An operator's control box and a small air set hang at the front of a stone polisher, beside a rail's end. One part carries both. 60 are needed a year.

Datum: middle of the control box, x to the right, z up, in mm.
- Support: a flat steel face from x -286 to -146, with M8 threads at x -270 and -205, z -80 and 0.
- Control box: 376 x 244, open at the rear, with a soft gasket. Its M5 threads at x ±70, z ±110 are reached only from behind.
- Terminal strip inside the box: M4 screws at x ±50, z -64.
- Air units: M4 screws 15 either side of x -312 (z 25), -262 and -214 (z 45) and -243 (z -40). The outermost body reaches x -333.
- Cables of 14 and 6 mm and two 8 mm hoses pass to the rear near x -114, z -62.
- A hand may hit the stop button at x 149 with 200 N. Water splashes everywhere.

Everything mounts on one plane, so this is a flat plate, laser cut from S235, then drilled, tapped and painted. The outline is the box's 376 x 244 with a wing to x -334 for the air units.

The plate overhangs its support, and the stop button sets the thickness. The weakest line runs through the 50 mm cable hole, where 194 mm of height remain. There 200 N x 263 mm gives 53 N m, and 6 mm of plate sees 45 MPa even without help from the box. At 3 mm it would be 180 MPa, and the panel would swing under the hand.

Six millimetres also give the M4 screws 1.5 diameters of thread, so no nuts are needed behind. The four M5 screws for the box are countersunk from the rear, which leaves that face flat. The 50 mm hole takes all four lines, but they fill only a seventh of it, and a plain ring grommet would let water in to the stop button's contacts. So it gets a closed rubber grommet for 6 mm plate, with a tight hole for each line: one of 14, one of 6 and two of 8 mm. Corners have a radius of 3, and the outline is bevelled 0.5 because hands meet it.

CAD program (FreeCAD, mm):

```python
"""Panel back."""

import FreeCAD as App
import Part
from FreeCAD import Vector

BACK = Vector(0, 1, 0)
SIDES = (1, -1)
CLEAR = {4: 4.5, 5: 5.5, 6: 6.6, 8: 9, 10: 11, 12: 13.5, 16: 17.5, 20: 22}  # ISO 273 medium
SINK = 0.3  # countersunk heads lie this far under the face
EDGE_BREAK = 0.5  # cut edges that a hand meets are bevelled before painting


def row(pitch, count):
    """Evenly spaced places about zero."""
    return [(k - (count - 1) / 2) * pitch for k in range(count)]


def grid(xs, ys):
    return [(x, y) for x in xs for y in ys]


INLET_HOLES = row(100, 2)
SHEET_T = 2
PANEL = (376, 120, 244)
PANEL_BACK_T = 6
WING, PANEL_BOLTS = (-334, -100, 72), grid((-270, -205), (-80, 0))
PANEL_BATTEN, PANEL_BATTEN_HOLES, PANEL_DUCT, PANEL_DUCT_D = (340, 6, 20), row(140, 2), (-114, -62), 50
PANEL_BATTEN_Z = PANEL[2] / 2 - SHEET_T - PANEL_BATTEN[2] / 2
PANEL_STRIP_AT = (0, -64)
FILTER_AT, REGULATORS, AIR_VALVE_AT, AIR_HOLES = (-312, 25), [(-262, 45), (-214, 45)], (-243, -40), row(30, 2)


def rounded_plate(x, z, width, height, radius):
    """Plate with its low corner at x, z and its back face at y = 0."""
    plate = Part.makeBox(width, PANEL_BACK_T, height, Vector(x, -PANEL_BACK_T, z))
    corners = [e for e in plate.Edges if e.BoundBox.YLength > PANEL_BACK_T / 2]
    return plate.makeFillet(radius, corners)


def drill(piece, d, points, way, depth):
    """Plain holes into the face that looks along way."""
    return piece.cut([Part.makeCylinder(d / 2, depth, p, way * -1) for p in points])


def countersink(piece, m, points, way, depth, sink=SINK):
    """Clearance holes for ISO 10642 screws."""
    mouth = 1.12 * m + sink
    piece = drill(piece, CLEAR[m], points, way, depth)
    return piece.cut([Part.makeCone(mouth, 0, mouth, p, way * -1) for p in points])


def break_outline(piece):
    """Bevels the cut outline of the back and front faces."""
    outline = [e for e in piece.Edges if e.BoundBox.YLength < PANEL_BACK_T / 2]
    return piece.makeChamfer(EDGE_BREAK, outline)


AIR_SCREWS = [(x + dx, z) for x, z in (FILTER_AT, *REGULATORS, AIR_VALVE_AT) for dx in AIR_HOLES]
PANEL_STRIP_SCREWS = [(PANEL_STRIP_AT[0] + dx, PANEL_STRIP_AT[1]) for dx in INLET_HOLES]

back = rounded_plate(-PANEL[0] / 2, -PANEL[2] / 2, PANEL[0], PANEL[2], 3)
wing = rounded_plate(WING[0], WING[1], -WING[0], WING[2] - WING[1], 3)  # carries the air set
back = back.fuse(wing).removeSplitter()
back = break_outline(back)
# for a closed grommet with a tight hole for each line
back = drill(back, PANEL_DUCT_D, [Vector(PANEL_DUCT[0], 0, PANEL_DUCT[1])], BACK, PANEL_BACK_T)
back = drill(back, CLEAR[8], [Vector(x, 0, z) for x, z in PANEL_BOLTS], BACK, PANEL_BACK_T)
back = drill(back, 4, [Vector(x, 0, z) for x, z in AIR_SCREWS + PANEL_STRIP_SCREWS], BACK, PANEL_BACK_T)
back = countersink(back, 5, [Vector(x, 0, s * PANEL_BATTEN_Z) for s, x in grid(SIDES, PANEL_BATTEN_HOLES)], BACK, PANEL_BACK_T)

result = back
Part.show(result)
```
